The swivelling head of a trailer coupling must come to a firm stop at 12.5° of tilt in every direction, or its neck would strike the joint's mouth at 14°.

Heights are from the ball's centre, with the head upright.

- Fixed below: a flat steel face at 16.5 mm, from 17 to 24.3 mm radius.
- On the head: a 25 mm neck ends in a shoulder at 19.8. A 19.9 mm stud continues upward.
- Above: a plug clamps down to 23.5, with a recess 39.4 mm across and 1.5 deep.
- Worst case: about 12 kN on one side (an estimate), while the head may be turning.
- Greased, with some water.
- One in each of 2,000 couplings a year; replaceable.

If a flat ring tilted onto the fixed face, only its edge would touch, and 12 kN would dent it. So the underside is a cone of 12.5°. At full tilt it lies along the face from 17 to 23.6 mm radius, a line 6.6 mm long. Its curvature there is about 75 mm, so the contact pressure is 0.418 x √(12,000 x 210,000 / (6.6 x 75)), some 0.9 GPa. That calls for 42CrMo4, hardened through.

Inside the cone a 26 mm flat sits on the neck's shoulder. The ring is 3.7 mm thick there and 2.3 at its edge. The 39 mm outside fits the plug's recess with 0.2 mm to spare, and the 20.2 mm bore slips over the stud.

It is turned and parted off, then hardened and tempered to 34–38 HRC, ground on the parted face and plated. Left harder, it could crack from the hydrogen that plating brings in. At 34 HRC the steel yields at some 900 MPa, and a line contact bears about 1.67 times that, 1.5 GPa, before it dents. Being separate, it can be renewed without a new ball.

The part in CadQuery (millimetres):

```python
"""Stop ring."""

from math import cos, radians, sin
import cadquery as cq

LEAD_IN = 0.5  # at the mouths of bores
SOCKET_TOP = 215
BALL_Z = 199
RETAINER_PROUD = 0.5
HEAD_Z = 221
STUD_D = 20
TILT = 12.5
STOP_RING_D, STOP_RING_FLAT, STOP_RING_SUNK, STOP_RING_PLAY = 39, 26, 1.5, 0.2  # its cone begins outside the flat; its top lies in a recess of the plug

RETAINER_H = SOCKET_TOP + RETAINER_PROUD - BALL_Z


def landing(r):
    """The stop ring's underside at that radius, over the ball's centre: at full tilt it lies flat on the fixed face."""
    return (RETAINER_H + r * sin(radians(TILT))) / cos(radians(TILT)) + 0.01


STUD_SHOULDER, STOP_RING_TOP = landing(STOP_RING_FLAT / 2), HEAD_Z - BALL_Z + STOP_RING_SUNK

# z = 0 is the ball's centre; it is clamped between the stud's shoulder and the plug, and its hardened, greased cone swivels on the fixed face at about 940 MPa in the worst case
r = STOP_RING_D / 2
bore_r = (STUD_D + STOP_RING_PLAY) / 2
result = (
    cq.Workplane("XZ")
    .polyline([
        (bore_r + LEAD_IN, STUD_SHOULDER),
        (STOP_RING_FLAT / 2, STUD_SHOULDER),
        (r, landing(r)),
        (r, STOP_RING_TOP),
        (bore_r, STOP_RING_TOP),
        (bore_r, STUD_SHOULDER + LEAD_IN),
    ])
    .close()
    .revolve(360, (0, 0, 0), (0, 1, 0))
)
```
